- Closes the opening under a gearbox through which its wheels are fitted, and keeps the oil in.
- Datum: centre of the opening, on the machined iron face around it. The opening is 65 x 131 mm with 11 mm corners; the iron around it measures 91 x 150 mm.
- Eight M6 tapped holes, 12 mm deep, at x = ±39.5 and y = ±22.5 and ±67.5 mm.
- A firm flat gasket, 0.5 mm thick, lies between.
- A gear turns 1.15 mm above the face, so nothing may rise into the opening.
- Room: 95 x 160 mm, and 15 mm downward including screw heads.
- Mineral oil inside at up to 0.3 bar; dust and hose water outside.
- 5,000 a year.

The oil pushes with only 0.03 MPa x 65 x 131 mm = 255 N, about 32 N a screw. What sets the thickness is the gasket, which needs even pressure between screws 45 to 79 mm apart. A flat 5 mm plate of S235 is stiff enough for that and needs no ribs, so nothing comes near the gear.

The outline, 91 x 152 mm with 4 mm corners, is blanked from sheet. The eight 6.6 mm holes are drilled afterwards. They leave only 2.7 mm to the long edge, about half the sheet thickness, and a punch would bulge or tear that strip. Tumbling takes off the burrs, so that the plate lies flat on the gasket, and paint protects the outside.

The part in CadQuery (millimetres):

```python
"""Cover. z = 0 is its outer face, 5.5 mm below the iron face; the gasket lies on z = 5."""

import cadquery as cq

CLEAR = {2.5: 2.9, 4: 4.5, 5: 5.5, 6: 6.6, 12: 13.5}
LENGTH = 91
COVER_T = 5
COVER_SIZE = (LENGTH, 152)
COVER_R = 4
COVER_SCREWS = [(x, y) for x in (-39.5, 39.5) for y in (-67.5, -22.5, 22.5, 67.5)]


cover = (
    cq.Workplane("XY")
    .box(*COVER_SIZE, COVER_T, centered=(True, True, False))
    .edges("|Z")
    .fillet(COVER_R)
    .faces(">Z")
    .workplane(origin=(0, 0, COVER_T))
    .pushPoints(COVER_SCREWS)
    .hole(CLEAR[6])
)

result = cover
```
